Where a 9 mm power cable enters a servo motor, one seal has to keep water jets out of the joint under the plastic outlet and out of the gap round the jacket. On the housing's flat (z = 0, y rearward from the outlet's screws, M2.5 at x = ±7.5), four 2 mm wires pass a slot 15 x 6 through 3.5 mm of metal at y = 4.2, and a pin hole at y = -4.5 must stay free. The outlet covers x = ±11 and y = -12 to 8.8, with a gasket recess 0.8 deep inside a 0.9 mm rim. The cable runs along y at z = 5.6, through an arched seat 12 mm wide from y = -10.2 to -6.8, with a rib behind it to y = -5.8. Behind the rib a brass ring 9.8 mm across is crimped on the jacket, from y = -5.6 to -3.1; it reaches down to z = 0.7. Yearly need is 20,000.

Two leak paths meet at the cable's foot, and separate seals would leave a gap there. I mould gasket and cable seal as one piece in NBR, with a side pin for the cable hole.

The gasket is 1 mm thick and is pressed to 0.8. An upright horseshoe, 12.4 mm wide with an 8.4 mm bore, has a wall of 2 mm. Between jacket and seat only 1.5 mm is left, a squeeze of a quarter. Rubber does not compress, so the horseshoe is 2.2 mm long in a 3.4 mm seat: 2 x 2.2 = 4.4 mm² of section goes into 1.5 x 3.4 = 5.1.

A 3 mm high cradle supports the jacket from below, under the outlet's front wall and rib. A collar 0.85 mm thick hangs into the housing's slot and keeps the wires off the metal edge. A 5 x 3 mm window leaves the pin free, and also the crimped ring, which dips 0.3 mm below the gasket's top: here, under the outlet's hollow, nothing presses the rubber and it stays 1 mm thick.

The part in build123d (millimetres):

```python
"""Power grommet. Gasket and cable grommet in one"""

from math import cos, radians, sin, tan
from build123d import *

FRAME = 80
DRAFT = 1
REAR_BORE_D = 73
WIRE_SLOT, WIRE_SLOT_AT = (15, 6), 58.7
STATOR_PIN_AT = 50
OUTLET_W = 22
GASKET_T = 1
BUSH_WALL = 0.85
GROMMET_WALL, GROMMET_GRIP, GROMMET_OVER, GROMMET_L, GROMMET_FLARE = 1.5, 0.6, 0.2, 2.2, 5
SEAT_L = 3.4
RIB_T = 1
CRIMP_L = 2.5
POWER_AT = 54.5
POWER_FRONT = -12
POWER_BACK = 8.8
POWER_SCREWS = [(-7.5, 0), (7.5, 0)]
POWER_CABLE_D = 9
POWER_CABLE_Z = 5.6
POWER_SEAL_Y = -10.2


def polar(radius, angle):
    return radius * cos(radians(angle)), radius * sin(radians(angle))


def outline(corners):
    """A face through (x, y) corners; a third number rounds that corner."""
    with BuildSketch() as sketch:
        Polygon(*[c[:2] for c in corners], align=None)
        for x, y, radius in (c for c in corners if len(c) == 3):
            fillet(sketch.vertices().sort_by_distance((x, y, 0))[0], radius)
    return sketch.sketch


def oblong(x0, x1, y0, y1, radius=0):
    return [(x, y, radius) if radius else (x, y) for x, y in ((x0, y0), (x1, y0), (x1, y1), (x0, y1))]


def cable_arch(diameter, height, flare=1.3 * DRAFT, foot=-1):
    """An outline that is round above the cable and flares down to its foot."""
    x, rise = polar(diameter / 2, flare)
    spread = x + (height + rise - foot) * tan(radians(flare))
    with BuildSketch() as arch:
        with BuildLine():
            ThreePointArc((x, height + rise), (0, height + diameter / 2), (-x, height + rise))
            Polyline((-x, height + rise), (-spread, foot), (spread, foot), (x, height + rise))
        make_face()
    return arch.sketch


def horseshoe(cable_d, height, length, over=0, foot=-1):
    """The seal round a cable that runs along y, or its seat; from y = 0 over that length."""
    diameter = cable_d + 2 * (GROMMET_WALL + over)
    with BuildPart() as shoe:
        extrude(Plane.XZ * cable_arch(diameter, height, GROMMET_FLARE, foot), length + 1, both=True)
        extrude(outline(oblong(-diameter, diameter, 0, length)), height + diameter, taper=DRAFT, mode=Mode.INTERSECT)
    return shoe.part


POWER_SEAL = Pos(0, POWER_SEAL_Y)
RIB_END = SEAT_L + RIB_T


def power_plan(inset, radius):
    return outline(oblong(inset - OUTLET_W / 2, OUTLET_W / 2 - inset, POWER_FRONT + inset, POWER_BACK - inset, radius))


r = (POWER_CABLE_D - GROMMET_GRIP) / 2
with BuildPart() as grommet:
    with BuildSketch():
        add(power_plan(1, 0.4))
        with Locations(POWER_SCREWS):
            Circle(1.3, mode=Mode.SUBTRACT)
        with Locations((0, STATOR_PIN_AT - POWER_AT)):  # room for the ring crimped on the jacket and for the housing's pin
            RectangleRounded(5, CRIMP_L + 1, 0.6, mode=Mode.SUBTRACT)
    extrude(amount=GASKET_T)
    for inset, mode in ((0.1, Mode.ADD), (0.1 + 2 * BUSH_WALL, Mode.SUBTRACT)):  # lines the housing's slot
        with BuildSketch(Plane.XY.offset(GASKET_T)), Locations((0, WIRE_SLOT_AT - POWER_AT)):
            SlotOverall(WIRE_SLOT[0] - inset, WIRE_SLOT[1] - inset)
        extrude(amount=(REAR_BORE_D - FRAME) / 2 - GASKET_T, mode=mode)
    add(POWER_SEAL * horseshoe(POWER_CABLE_D, POWER_CABLE_Z, GROMMET_L, GROMMET_OVER, 0))
    extrude(outline(oblong(-r, r, POWER_FRONT + 0.1, POWER_SEAL_Y + RIB_END)), 3)  # cradles the jacket under arch and rib
    with BuildSketch(Plane.XZ), Locations((0, POWER_CABLE_Z)):
        Circle(r)
    extrude(amount=-POWER_FRONT, mode=Mode.SUBTRACT)

result = grommet.part
```
